An 8 kg battery slides into a drone from behind, and a swinging gate keeps it there. If the craft is tipped on its tail, the gate carries the full 80 N. Datum: the hinge centre on the gate's seat; the battery is forward.

- Hinge: a bush of 8 mm h9, standing 10.15 mm above the seat under a screw head.
- Latch: an index plunger with an M10 × 1 body and a 5 mm pin that reaches 5 mm past its thread. It drops into an 8.5 mm eye, 238 mm to the left. The pin should bear on the eye's aft side.
- The battery's face is 11.2 mm forward. A sponge pad, 180 × 9 × 6 mm, goes between and wants 1.8 mm of squeeze.
- The gate should stop by itself when open about 120°. A bolt head, 8.5 mm across, is 20.7 mm forward and 19 mm to the right, and stands 3.4 mm above the seat.

Muddy, wet, worked with gloves. 300 a year.

A flat bar does this, laser cut from 9.53 mm 6061 plate, which gives the 9 mm pad an edge to stick to. The bar is 14 mm wide, so its front face is 7 mm from the hinge and squeezes the pad to 4.2 mm. With 80 N in mid-span it sees 80 × 238/4 ÷ 311 mm³ = 15 MPa.

The latch must not lift out, so the hinge eye is reamed to 8.03 mm after cutting. At the loosest bush the free end rises 1.7 mm by tilt and 0.6 mm by end play, 2.3 mm in all. The plunger's thread ends 0.4 mm above the gate's underside, so the pin reaches 4.6 mm into its eye.

A 20 mm boss gives the plunger's thread its wall. It sits 1.5 mm aft of the bar's middle line, which brings the pin within 0.25 mm of the eye's aft side; the sponge's push closes that gap. Past the hinge an 8 mm wide tail points aft. When the gate is open 120°, it meets the bolt head.

The model, in build123d:

```python
"""Battery gate. About its hinge. When it is open, its tail meets the head of a leg bolt."""

from build123d import *

CLEAR = {3: 3.4, 4: 4.5, 5: 5.5}  # ISO 273 clearance holes
GATE_Y = 119
GATE_T = 9.53
GATE_W = 14
GATE_BOSS_D = 20
GATE_TAIL_L = 29
GATE_TAIL_W = 8
GATE_BUSH_D = 8
GATE_EYE = GATE_BUSH_D + 0.03  # reamed, so that the free end cannot lift off the latch
GUIDE_EYE = GATE_BUSH_D + 0.5  # the eye that the latch pin drops into
PLUNGER_D = 10
PLUNGER_PIN = 5
PLUNGER_AT = ((GUIDE_EYE - CLEAR[PLUNGER_PIN]) / 2, -2 * GATE_Y)  # from the hinge; the pin bears on the aft side of its eye

with BuildPart() as gate:
    with BuildSketch():
        SlotCenterPoint((0, -GATE_Y), (0, 0), GATE_W)
        SlotCenterPoint((GATE_TAIL_L / 2, 0), (0, 0), GATE_TAIL_W)
        with Locations(PLUNGER_AT):
            Circle(GATE_BOSS_D / 2)
    extrude(amount=GATE_T)
    Hole(GATE_EYE / 2)
    with Locations(PLUNGER_AT):
        Hole(PLUNGER_D / 2)

result = gate.part
```
